In the middle of a rotating table we need a closed recess, through which a fixed camera below reads a 40 mm label above. It must keep dust and dropped parts off the camera and must not glare.

Datum: the underside of a cover ring that clamps the part's rim, on the table's axis. The ring's bore is 185 mm. The table plate below has a 194 mm bore, with a seat round it up to 213 mm in diameter and 1.21 mm deep. The window is a clear disc of 106 mm, 3 mm thick, bonded in from above. The camera's lens ends 89 mm below the datum with the table down, and the table only rises from there. Round the lens sits a light ring of 78 mm outer diameter, which must shine through.

The part carries no load but its window. It turns with the table. 300 a year.

The table turns and the camera doesn't, so the recess has to be round about the axis. It carries next to nothing. Soft 1050 aluminium of 1.21 mm, spun over one simple mandrel, suits 300 a year, and a black coat keeps reflections down.

The 212 mm flange lies in the seat, flush under the cover ring. From there the wall narrows from 185 mm at the mouth to 120 mm at the floor, 58 mm down. This cone passes through the 194 mm bore, keeps the wall out of the camera's view and comes off the mandrel easily.

The floor's underside stays about 30 mm above the lens with the table down. Its hole is 84 mm, so the 78 mm light ring shines through unshaded. The window overlaps the hole by 11 mm all round, which is the bonding land. Bends of 4 mm inside radius leave the floor flat beyond the window's edge.

The model, in FreeCAD:

```python
"""Camera well. z = 0 is the floor's upper face; the datum, the cover ring's underside, is at z = 58."""

import math

import FreeCAD as App
import Part
from FreeCAD import Vector

OPENING = 185
WELL_T, WELL_DEPTH, WELL_FLOOR, WELL_FLANGE, WELL_HOLE, WELL_BEND = 1.21, 58, 120, 212, 84, 4


def outline(points):
    """A face from corners of (point, radius of its fillet)."""
    corners = []
    for i, (p, r) in enumerate(points):
        if r == 0:
            corners.append((p, p, p))
            continue
        a = (points[i - 1][0] - p).normalize()
        b = (points[(i + 1) % len(points)][0] - p).normalize()
        half = a.getAngle(b) / 2
        middle = p + (a + b).normalize() * (r / math.sin(half) - r)
        corners.append((p + a * (r / math.tan(half)), middle, p + b * (r / math.tan(half))))
    edges = []
    for (start, middle, end), following in zip(corners, corners[1:] + corners[:1]):
        if start != end:
            edges.append(Part.Arc(start, middle, end).toShape())
        edges.append(Part.LineSegment(end, following[0]).toShape())
    return Part.Face(Part.Wire(edges))


def bent(points, t, r):
    """The section of a bent sheet: one face runs through the (x, z) points, and the metal lies to its left."""
    normal = Vector(0, -1, 0)
    line = [Vector(x, 0, z) for x, z in points]
    left = [normal.cross(b - a).normalize() for a, b in zip(line, line[1:])]
    near, far = [], []
    for p, m, n in zip(line, left[:1] + left, left + left[-1:]):
        q, turn = p + (m + n) * (t / (1 + m.dot(n))), m.cross(n).dot(normal)
        radii = (0, 0) if abs(turn) < 1e-6 else (r + t, r) if turn > 0 else (r, r + t)
        near.append((p, radii[0]))
        far.append((q, radii[1]))
    return outline(near + far[::-1])


section = bent([(WELL_FLANGE / 2, WELL_DEPTH), (OPENING / 2, WELL_DEPTH), (WELL_FLOOR / 2, 0), (WELL_HOLE / 2, 0)], WELL_T, WELL_BEND)

result = section.revolve(Vector(0, 0, 0), Vector(0, 0, 1), 360)
Part.show(result)
```
